- Last gear and output shaft of a wing servo, in one. It turns 165° at up to 500°/s. Datum: underside of its teeth, z up.
- Driven by a 20-tooth pinion, module 0.25, 25°, no shift, 6.375 away, teeth from z 0.3 to 2.9.
- A Ø8.26 wheel on the pinion's axis sweeps z 2.9 to 4.7, and comes within 2.24 of this axis.
- Lower bearing 4 x 9 x 2.5, z -2.7 to -0.2, inner ring Ø5.2 outside. Upper bearing 5 x 8 x 2, z 5.4 to 7.4.
- Cover: top at z 8.5, hole Ø5.3.
- Horn: 21-tooth spline, Ø4.8, 3.4 above the cover; M2 screw.
- Position sensor: a sprung square head for a 2.2 socket comes from below and ends at z -0.2.
- Worst load: 1.03 N m for seconds, with 103 N sideways at the horn.
- Greased; 5,000 a year.

The wheel beside it decides the shaft. It comes within 2.24 of the axis, so the neck is Ø3.6 and clears it by 0.44. The neck is solid: 16 x 1,030 / (π x 3.6³) = 112 MPa in torsion, and the side loads add up to about 134 MPa in bending.

The 6.375 centres and the pinion give 31 teeth. They are 2.7 wide and carry 1.03 / 0.003875 = 266 N, which calls for case-hardened 16MnCr5. Teeth and spline are metal injection moulded; neck and journal are turned, the thread is tapped, and both bearing seats are ground after hardening.

A Ø5 collar, 0.2 high, touches only the lower inner ring. A Ø5.7 shoulder carries the upper one. That bearing passes over the 4.8 spline, so it can be pressed on from the top.

The square socket is broached 2.8 deep into the journal, with a drilled hole to 3.4 for the chips. The horn thread is 4 deep, and its drill stops above the neck.

The part in FreeCAD (millimetres):

```python
"""Output gear."""

import math
import FreeCAD as App
import Part
from FreeCAD import Vector

TAB_OUT = 6
BASE_Z = TAB_OUT
SEAM_Z = BASE_Z + 13
RIM_Z = SEAM_Z + 9
TOP_Z = RIM_Z + 8
LEAD_IN = 0.15


class Teeth:
    def __init__(self, module, count, shift, addendum, dedendum, thinned):
        self.module, self.count, self.shift = module, count, shift
        self.addendum, self.dedendum, self.thinned = addendum, dedendum, thinned


PRESSURE_ANGLE = 25  # as on the pinion that drives it
FAST_THINNED = 0.015
OUTPUT_TEETH = Teeth(0.25, 31, 0, 1, 1.2, FAST_THINNED)


def tip_d(teeth):
    return teeth.module * (teeth.count + 2 * teeth.addendum + 2 * teeth.shift)


TOOTH_BREAK = 0.08
OUTPUT_Z, OUTPUT_WIDE = 27.5, 2.7
OUTPUT_HIGH = TOP_Z + 3.4 - OUTPUT_Z
NECK_D, SHOULDER_D, SHOULDER_THICK, SEAT_AT = 3.6, 5.7, 0.35, 5.4
SPLINE_COUNT, SPLINE_D, SPLINE_ROOT_D, SPLINE_LAND = 21, 4.8, 4.1, 0.1  # servo horn spline, 21T
THROAT_D, THROAT_CONE, SPLINE_LONG, SPLINE_NOSE, SPLINE_NOSE_D, SPLINE_HEEL = 4, 0.5, 3.55, 0.55, 3.6, 0.4
HORN_SCREW_D, HORN_PITCH, HORN_SINK_D = 2, 0.4, 2.5  # ISO M2 for the horn screw
HORN_TAPPED, HORN_DRILLED = 4, 5


class Bearing:
    def __init__(self, bore, outside, wide, ring):
        self.bore, self.outside, self.wide, self.ring = bore, outside, wide, ring


UPPER = Bearing(5, 8, 2, 0.35)  # MR85
LOWER = Bearing(4, 9, 2.5, 0.6)  # 618/4, under the gear; static rating 225 N. At 1.03 N m the teeth put 183 N on it and the horn up to 50 N more: 4% over, borne for seconds at this slow turning
SEAT_PRESS = 0.005
COLLAR_D, COLLAR_HIGH = 5, 0.2  # bears on the lower inner ring only
JOURNAL_END = -COLLAR_HIGH - LOWER.wide
SOCKET, SOCKET_DEEP, SOCKET_DRILLED, SOCKET_SINK = 2.2, 2.8, 3.4, 0.3  # square, in the journal, for the coupler

ORIGIN, AXIS = Vector(0, 0, 0), Vector(0, 0, 1)


def polar(radius, angle):
    return Vector(radius * math.cos(angle), radius * math.sin(angle), 0)


def toothed(teeth):
    """The outline of a spur gear, with a tooth on +x. Each root is one arc, tangent to both flanks."""
    alpha, pitch = math.radians(PRESSURE_ANGLE), teeth.module * teeth.count / 2
    tip, base = tip_d(teeth) / 2, pitch * math.cos(alpha)
    root = tip - (teeth.addendum + teeth.dedendum) * teeth.module
    thick = teeth.module * (math.pi / 2 + 2 * teeth.shift * math.tan(alpha)) - teeth.thinned
    step, at_base = 2 * math.pi / teeth.count, thick / (2 * pitch) + math.tan(alpha) - alpha

    def flank(roll, middle, side):
        """A point of the involute; roll is the angle of thread unwound from the base circle."""
        return polar(base * math.hypot(1, roll), middle + side * (at_base - roll + math.atan(roll)))

    def root_circle(roll):
        """How far out the centre lies, and the radius, of the circle that touches both flanks of a gap at this roll."""
        angle = step / 2 - at_base + roll
        return base / math.cos(angle), base * (math.tan(angle) - roll)

    last = math.sqrt((tip / base) ** 2 - 1)
    low, first = 0, last
    while first - low > 1e-9:
        roll = (low + first) / 2
        centre, radius = root_circle(roll)
        low, first = (roll, first) if centre - radius < root else (low, roll)

    def involute(middle, side):
        curve = Part.BSplineCurve()
        curve.interpolate([flank(first + (last - first) * k / 4, middle, side) for k in range(5)])
        return curve.toShape()

    edges = []
    for middle in (k * step for k in range(teeth.count)):
        edges.append(involute(middle, -1))
        edges.append(Part.Arc(flank(last, middle, -1), polar(tip, middle), flank(last, middle, 1)).toShape())
        edges.append(involute(middle, 1))
        edges.append(Part.Arc(flank(first, middle, 1), polar(root, middle + step / 2), flank(first, middle + step, -1)).toShape())
    return Part.Face(Part.Wire(edges))


def turned(profile):
    """Revolves a profile of (diameter, z) about z."""
    points = [Vector(d / 2, 0, z) for d, z in profile]
    return Part.Face(Part.makePolygon(points + points[:1])).revolve(ORIGIN, AXIS, 360)


def prism(face, z0, z1):
    return face.translated(Vector(0, 0, z0)).extrude(Vector(0, 0, z1 - z0))


def barrel(d, z0, z1):
    return Part.makeCylinder(d / 2, z1 - z0, Vector(0, 0, z0))


def block(x0, x1, half, z0, z1):
    return Part.makeBox(x1 - x0, 2 * half, z1 - z0, Vector(x0, -half, z0))


def sink(d, z, up, size):
    """A 45 degree lead-in on a hole whose mouth at z looks up (1) or down (-1)."""
    cone = Part.makeCone(d / 2, d / 2 + size, size, Vector(0, 0, z - up * size), Vector(0, 0, up))
    return cone.rotated(ORIGIN, AXIS, 45)  # seam towards a corner of the socket


def gaps(teeth, z0, z1):
    """The tooth gaps from z0 to z1."""
    return barrel(tip_d(teeth) + 1, z0, z1).cut(prism(toothed(teeth), z0, z1))


def output_profile():
    """The output gear's outside, as (diameter, z), from its underside up."""
    gear, spline, seat = tip_d(OUTPUT_TEETH), SPLINE_D, UPPER.bore + SEAT_PRESS
    seat_top, heel = SEAT_AT + UPPER.wide, OUTPUT_HIGH - SPLINE_LONG
    return [*rim_profile(gear, OUTPUT_WIDE), (NECK_D, OUTPUT_WIDE), (NECK_D, SEAT_AT - SHOULDER_THICK), (SHOULDER_D, SEAT_AT - SHOULDER_THICK),
            (SHOULDER_D, SEAT_AT), (seat, SEAT_AT), (seat, seat_top), (THROAT_D, seat_top + THROAT_CONE), (THROAT_D, heel),
            (spline, heel + SPLINE_HEEL), (spline, OUTPUT_HIGH - SPLINE_NOSE), (SPLINE_NOSE_D, OUTPUT_HIGH)]


def journal_profile():
    """The journal and its collar under the output gear, as (diameter, z), from its end up."""
    seat = LOWER.bore + SEAT_PRESS
    return [(seat - 2 * LEAD_IN, JOURNAL_END), (seat, JOURNAL_END + LEAD_IN), (seat, -COLLAR_HIGH), (COLLAR_D, -COLLAR_HIGH), (COLLAR_D, 0)]


def rim_profile(d, wide):
    """A gear blank's rim with both edges broken."""
    return [(d - 2 * TOOTH_BREAK, 0), (d, TOOTH_BREAK), (d, wide - TOOTH_BREAK), (d - 2 * TOOTH_BREAK, wide)]


def spline_grooves(z0, z1):
    mouth = (math.pi * SPLINE_D / SPLINE_COUNT - SPLINE_LAND) / 2
    flank = [(SPLINE_ROOT_D / 2, SPLINE_LAND / 2), (SPLINE_D / 2, mouth), (SPLINE_D / 2 + 0.1, mouth)]
    points = [Vector(x, -y, 0) for x, y in flank] + [Vector(x, y, 0) for x, y in reversed(flank)]
    groove = prism(Part.Face(Part.makePolygon(points + points[:1])), z0, z1)
    return [groove.rotated(ORIGIN, AXIS, 360 * k / SPLINE_COUNT) for k in range(SPLINE_COUNT)]


gear = turned([(0, JOURNAL_END), *journal_profile(), *output_profile(), (0, OUTPUT_HIGH)])
gear = gear.rotated(ORIGIN, AXIS, 180 / OUTPUT_TEETH.count)  # seam in a tooth gap, so that every tooth tip stays whole
gear = gear.cut(gaps(OUTPUT_TEETH, 0, OUTPUT_WIDE))
gear = gear.cut(spline_grooves(OUTPUT_HIGH - SPLINE_LONG, OUTPUT_HIGH))
gear = gear.cut(barrel(SOCKET, JOURNAL_END, JOURNAL_END + SOCKET_DRILLED))
gear = gear.cut(sink(SOCKET, JOURNAL_END, -1, SOCKET_SINK))
gear = gear.cut(block(-SOCKET / 2, SOCKET / 2, SOCKET / 2, JOURNAL_END, JOURNAL_END + SOCKET_DEEP))
gear = gear.cut(barrel(HORN_SCREW_D, OUTPUT_HIGH - HORN_TAPPED, OUTPUT_HIGH))
gear = gear.cut(barrel(HORN_SCREW_D - HORN_PITCH, OUTPUT_HIGH - HORN_DRILLED, OUTPUT_HIGH))
gear = gear.cut(sink(HORN_SCREW_D, OUTPUT_HIGH, 1, (HORN_SINK_D - HORN_SCREW_D) / 2))

result = gear.removeSplitter()
Part.show(result)
```
